A lifting platform slides up and down two fixed posts, which keep it from shifting sideways when the vehicle under it brakes. This part is the sliding surface on one post.

- Post: hardened and ground steel, 25.00 mm.
- Housing: aluminium, bore 32.00 mm, open at the top; a lip with a 27 mm bore closes the bottom. 78 mm of depth is free above the lip.
- Side load: up to 1,040 N, with the platform at rest.
- Motion: 60 mm at 10 mm/s, brushed with grease at service.
- Upper end stop: a steel cap 31 mm across, on the post, meets this part's top end with up to 15 kN. The cap's height will be set to suit.
- 800 needed a year.

It must slide on hard steel and also take a blow on its end, which rules out a thin lined bush or a plastic one. Phosphor bronze does both. Seat and bore are turned in one chucking, so they are concentric.

The outside is 32.06 mm, a 0.06 press in the housing. Pressing closes the bore by about 0.03, so it is turned to 25.12 and ends near 25.09, which leaves 0.09 mm of play on the post.

A length of 45 mm is 1.8 times the bore, enough to resist cocking. The side load presses with 1,040 / (25 x 45) = 0.9 MPa. At the end stop the cap meets a ring of about 220 mm²; even if one liner takes all 15 kN, that is 68 MPa. The lip under the liner passes the force on, so the press fit needn't hold it.

All four edges have 0.5 mm chamfers, which lead it into the housing and over the post.

CAD program (FreeCAD, mm):

```python
"""Guide liner."""

import FreeCAD as App
import Part
from FreeCAD import Vector

SHANK_D = 25
LINER_D = 32
LINER_H = 45
EDGE = 0.5
BUSH_GRIP = 0.06
BUSH_PLAY = 0.12


liner = Part.makeCylinder((LINER_D + BUSH_GRIP) / 2, LINER_H)
liner = liner.cut(Part.makeCylinder((SHANK_D + BUSH_PLAY) / 2, LINER_H))

# Chamfer the bore and the outside at both ends
rims = [e for e in liner.Edges if isinstance(e.Curve, Part.Circle)]
liner = liner.makeChamfer(EDGE, rims)

result = liner
Part.show(result)
```
